Four finger motors at the front of a robot's hand need a cover, the same for left and right hands, 100 a year. With x from the wrist towards the fingers, y towards the back of the hand and z across it, the palm shell ends at x = 138, where the hand is about 98 wide and 42 thick; this cover carries on from it. The palm shell reaches up to y = 7.7 there; from y = 8.3 the hand has a separate back, which is screwed on and ends at the same x. The fingers are 20 wide, at z = ±11.25 and ±33.75. They turn about x = 166, with a root radius of 10, and bend 85° to the palm. Their motors, 19 wide, reach from y = -11 to 6, and sit on a plate whose back is at y = 10 and whose end is at x = 151.5. The cover goes on from the front, over the motors, before the fingers. A grip pad is bonded to its palm side, and the fingers' forces go into the plate.

Because the cover slides on over four fitted motors, its front has to be open where they pass. I cut four slots, 21.2 wide, from x = 152 forward and up to y = 10.5, just over the plate. That gives each finger 0.6 mm a side and leaves ribs of 1.3 between them. These ribs are thin, but they carry nothing.

Behind the slots a closed ring 14 mm long holds the shape and gives the pad its seat; its rear edge is bonded to the palm shell, up to y = 7.7. Above that the edge stays free of glue, so that the hand's back can still be unscrewed and lifted off. The cover ends at x = 157, with a strip across the back of the hand above the fingers. The wall is 2 mm of PA12, printed and painted. It is symmetrical across the hand, so one piece serves both sides and there is only one part to stock.

The part in CadQuery (millimetres):

```python
"""Knuckle cover."""

import math
import cadquery as cq

THIN = 2
HAND_BASE = 54
KNUCKLE_X = 166
FINGER_PITCH = 22.5
HAND_SKIN = ((HAND_BASE, 31, -22, 22, 4), (72, 38, -24, 23, 4), (105, 47, -24, 23, 4), (140, 49, -21, 21, 4.5), (157, 48, -14, 16, 5))
FAR = 500


def section(x, half, low, high, n):
    """The outline across x. A fullness of 2 is an ellipse, 6 nearly a rectangle."""
    mid, edges, count = (low + high) / 2, [], 14
    for rise in (high - mid, low - mid):
        turns = [k * math.pi / 200 for k in range(201)]
        fine = [(half * math.copysign(abs(round(math.cos(t), 9)) ** (2 / n), math.cos(t)), mid + rise * abs(round(math.sin(t), 9)) ** (2 / n)) for t in turns]
        run = [0]
        for a, b in zip(fine, fine[1:]):
            run.append(run[-1] + math.dist(a, b))
        points = []
        for k in range(count + 1):
            s = run[-1] * k / count
            i = min(sum(r <= s for r in run) - 1, len(run) - 2)
            points.append(cq.Vector(x, *(a + (b - a) * (s - run[i]) / (run[i + 1] - run[i]) for a, b in zip(fine[i], fine[i + 1]))))
        ways = [cq.Vector(0, 0, way * math.copysign(run[-1] / count, rise)) for way in (1, -1)]
        edges.append(cq.Edge.makeSpline(points, tangents=ways, parameters=list(range(count + 1)), scale=False))
    return cq.Wire.assembleEdges(edges)


def even(rows):
    """Rows at even steps, on curves that pass through the given ones and never overshoot them."""
    steps = [math.hypot(b[0] - a[0], max(abs(v - u) for u, v in zip(a[1:4], b[1:4]))) for a, b in zip(rows, rows[1:])]
    rates = [[(v - u) / h for u, v in zip(a, b)] for a, b, h in zip(rows, rows[1:], steps)]
    slopes = [rates[0], *([2 * p * q / (p + q) if p * q > 0 else 0 for p, q in zip(a, b)] for a, b in zip(rates, rates[1:])), rates[-1]]
    out, count = [], min(2 * len(rows) + 2, 26)
    for i in range(count):
        s, k = i * sum(steps) / (count - 1), 0
        while k < len(steps) - 1 and s > steps[k]:
            s, k = s - steps[k], k + 1
        t, h = s / steps[k], steps[k]
        out.append([(1 + 2 * t) * (1 - t) ** 2 * a + t * (1 - t) ** 2 * h * p + t * t * (3 - 2 * t) * b + t * t * (t - 1) * h * q
                    for a, b, p, q in zip(rows[k], rows[k + 1], slopes[k], slopes[k + 1])])
    return out


def body(rows, inset=0):
    """A smooth solid along x through rows, its surface moved in by inset. It is open at the start and shut (flat) at the end."""
    rows, moved = even(rows), []
    for k, (x, half, low, high, n) in enumerate(rows):
        a, b = rows[max(k - 1, 0)], rows[min(k + 1, len(rows) - 1)]
        dx, dw, dh = b[0] - a[0], b[1] - a[1], (b[3] - b[2] - a[3] + a[2]) / 2
        along = inset * dh / math.hypot(dx, dh)  # each row steps along the surface's normal, and narrows to suit its own slope
        across = lambda d: (inset * math.hypot(dx, d) - along * d) / dx
        moved.append([x + along, half - across(dw), low + across(a[2] - b[2]), high - across(b[3] - a[3]), n])
    if inset:
        for k, near, x in ((0, moved[1], rows[0][0] - 0.3 * inset), (-1, moved[-2], rows[-1][0] - inset)):
            share = (x - moved[k][0]) / (near[0] - moved[k][0])
            moved[k] = [v + (w - v) * share for v, w in zip(moved[k], near)]
    return cq.Workplane(obj=cq.Solid.makeLoft([section(*r) for r in moved]))


FINGER_Z = [FINGER_PITCH * (1.5 - k) for k in range(4)]
BAND_X = 138


def hand(inset):
    return body(HAND_SKIN, inset).rotate((0, 0, 0), (1, 0, 0), -90)


def make_knuckle_cover():
    slots = (
        cq.Workplane("YZ", origin=(KNUCKLE_X - 14, 0, 0))
        .pushPoints([((10.5 - 40) / 2, z) for z in FINGER_Z])
        .rect(10.5 + 40, 2 * 10.6)
        .extrude(200 - (KNUCKLE_X - 14))
    )
    front = cq.Workplane("YZ", origin=(BAND_X, 0, 0)).rect(2 * FAR, 2 * FAR).extrude(FAR - BAND_X)
    return hand(0).cut(hand(THIN)).cut(slots).intersect(front, clean=True)


result = make_knuckle_cover()
```
